Joins each end of a thin air-cylinder tube to its end plate, centres it and seals it. Distances are from the plate's inner face.

- Plate: a seat of 25 mm bore, 5 mm deep, with air coming through its floor.
- Tube: 25 mm bore, 26.4 mm outside, 223.6 mm long, between plates 228 mm apart. It should be held endwise with slight play. Its mouth flares over the first 1.5 mm.
- Piston: a 23 mm urethane damper is 10.5 mm from the plate when the carriage meets its stop. Air can then push it on by 2.4 mm, which must stay free. After an overload it lands on this part. A 12 mm washer and a nut stand out ahead of the damper.
- Pressure: 1.05 MPa proof.
- 4,000 needed yearly.

Two seats and two seals on one axis suggest a small turned part, with both seats and both grooves cut in one chucking. 6061-T6 is strong enough: the wall under the grooves is still 3.3 mm.

One end, 24.94 mm across, stands on the floor of the plate's seat. The other, 24.88 mm, enters the tube. Each carries a 1.5 mm O-ring in a groove 22.6 mm across, which leaves 1.2 mm of room and a 20% squeeze.

A flange between them, as wide as the tube, traps it with 0.4 mm of end play in all. The flange stays 0.3 mm clear of the plate, so that only the seat's floor sets the position.

The nose ends 8 mm from the plate, which gives the damper 2.5 mm of free travel. The 16 mm bore passes air and lets the piston's washer and nut enter, while the face round it catches the damper.

The model, in CadQuery:

```python
"""Spigot. z = 0 is the plate's inner face."""

import cadquery as cq

BORE = 25
TUBE_D = 26.4
LEAD = 0.5
SPIGOT_SEAT = 5
RING_GROOVE_W = 2
RING_GROOVE_D = 22.6
SPIGOT_D, SPIGOT_BORE, SPIGOT_FLANGE, SPIGOT_OUT = BORE - 0.06, 16, 2, 8  # the piston can run 2.5 past each end of the stroke
SPIGOT_NOSE_D = BORE - 0.12  # goes into the tube's drawn bore
SPIGOT_RELIEF = 0.3  # the spigot bears on its seat's floor alone, and its flange stays clear of the plate
SPIGOT_GROOVES = (-SPIGOT_SEAT / 2, 5)


def groove(inner_d, outer_d, z, width):
    """A groove round the z axis, from z up."""
    return cq.Workplane("XY", origin=(0, 0, z)).circle(outer_d / 2).circle(inner_d / 2).extrude(width)


spigot = (
    cq.Workplane("XY", origin=(0, 0, -SPIGOT_SEAT))
    .circle(SPIGOT_D / 2)
    .extrude(SPIGOT_SEAT + SPIGOT_RELIEF)
    .faces(">Z")
    .workplane()
    .circle(TUBE_D / 2)
    .extrude(SPIGOT_FLANGE - SPIGOT_RELIEF)
    .faces(">Z")
    .workplane()
    .circle(SPIGOT_NOSE_D / 2)
    .extrude(SPIGOT_OUT - SPIGOT_FLANGE)
    .faces(">Z")
    .workplane()
    .hole(SPIGOT_BORE)
    .faces("<Z or >Z")
    .edges()
    .chamfer(LEAD)
)
for z in SPIGOT_GROOVES:
    spigot = spigot.cut(groove(RING_GROOVE_D, BORE, z - RING_GROOVE_W / 2, RING_GROOVE_W))

result = spigot
```
